We need a bracket that joins each leg of a floor-standing parts washer to the underside of its tub, four to a washer and 40,000 a year. The tub's floor is flat 1.21 mm steel that holds cleaner and may not be pierced; the leg is a sheet angle whose two inner faces meet in a corner and lean outward 2.5 degrees toward the ground, with M6 screws through each face 17 and 57 mm from that corner and 22 mm below the tub. On an uneven floor two diagonal corners carry at most washer, cleaner and part, (27 + 38 + 15) kg x 9.81 / 2 = 392 N each, and 30 N of scrubbing puts 15 N on each of their feet, 596 mm below the screws, or 8.9 N m.

The floor may not leak, so the bracket is spot welded under it and only the leg is screwed on. It is stamped from 1.9 mm DC01 in a progressive die, as a top plate with two flanges 36 mm deep. The flanges lean 2.5 degrees, so they lie flat against the leg.

Each flange has two 6.6 mm holes 40 mm apart. The leg's 8.9 N m reaches them as a couple of 8.9 / 0.040 = 223 N. The tub's floor is thinner than the bracket and would flex if that moment entered it close to the bend. The plate therefore reaches 110 mm from the corner, while the flanges end at 72 mm.

Plate and flanges start 5.4 mm from the corner, 1.5 mm clear of the bends, so both flanges fold from one blank and the corner needs no weld. The two halves mirror each other about the diagonal, and one part fits all four corners.

CAD program (CadQuery, mm):

```python
"""Corner bracket."""

from math import cos, radians, sin, tan
import cadquery as cq

SHEET = 1.21
THICK = 1.9
BEND_R = 2
RELIEF = 1.5
CORNER_R = 3
M6_HOLE = 6.6
FLOOR_Z = 618
SPLAY = 2.5
TOP_BOLTS = [(18, 596), (58, 596)]
BRACKET_W, BRACKET_H, BRACKET_PLATE, BRACKET_CHAMFER = 72, 36, 110, 40
SLOPE = tan(radians(SPLAY))
DIAGONAL = cq.Vector(1, -1, 0)


def on_leg(u, z):
    """The place, facing outward, on a leg's first face that lies u from its outer corner (SHEET outside the inner one) at height z above the ground."""
    return cq.Location((u + z * SLOPE, z * SLOPE, z), (1, 0, 0), 90 - SPLAY)


BRACKET_INSET = SHEET + FLOOR_Z * SLOPE
BRACKET_AT = cq.Vector(BRACKET_INSET, BRACKET_INSET, FLOOR_Z)
BRACKET_LINE = [(THICK / 2 - BRACKET_H * SLOPE, -BRACKET_H), (THICK / 2 * (1 - SLOPE), -THICK / 2), (BRACKET_W, -THICK / 2)]
BRACKET_HOLES = [cq.Location(BRACKET_AT * -1) * on_leg(*bolt) * cq.Location((0, 0, -SHEET)) for bolt in TOP_BOLTS]
BRACKET_NOTCH = THICK + BEND_R + RELIEF


def bent(line, t, start, end):
    """A length of bent sheet whose mid-line lies in the YZ plane."""
    (y0, z0), (y1, z1), (y2, z2) = line
    dy, dz = t / 2 * cos(radians(SPLAY)), t / 2 * sin(radians(SPLAY))
    miter = t / 2 * tan(radians((90 - SPLAY) / 2))
    outer = (y1 - miter, z1 + t / 2)
    inner = (y1 + miter, z1 - t / 2)
    middle = (start + end) / 2
    return (
        cq.Workplane("YZ", origin=(start, 0, 0))
        .polyline([(y0 - dy, z0 + dz), outer, (y2, z2 + t / 2), (y2, z2 - t / 2), inner, (y0 + dy, z0 - dz)])
        .close()
        .extrude(end - start)
        .edges(cq.selectors.NearestToPointSelector((middle, *outer)))
        .fillet(BEND_R + t)
        .edges(cq.selectors.NearestToPointSelector((middle, *inner)))
        .fillet(BEND_R)
    )


def punch(body, places, d, reach=2 * THICK):
    """Round holes through one wall of the piece."""
    for place in places:
        body = body.cut(cq.Workplane(cq.Plane(place)).circle(d / 2).extrude(reach, both=True))
    return body


bracket = bent(BRACKET_LINE, THICK, BRACKET_NOTCH, BRACKET_W)
bracket = bracket.faces("<Z").edges("not |X").fillet(CORNER_R)
bracket = punch(bracket, BRACKET_HOLES, M6_HOLE)
bracket = bracket.mirror(DIAGONAL, union=True)

# spreads the leg's moment over the tub's floor
plate = (
    cq.Workplane("XY", origin=(BRACKET_NOTCH, BRACKET_NOTCH, -THICK))
    .box(BRACKET_PLATE - BRACKET_NOTCH, BRACKET_PLATE - BRACKET_NOTCH, THICK, centered=False)
    .edges("|Z and ((>X and <Y) or (<X and >Y))")
    .fillet(CORNER_R)
    .edges("|Z and >X and >Y")
    .chamfer(BRACKET_CHAMFER)
)

result = bracket.union(plate)
```
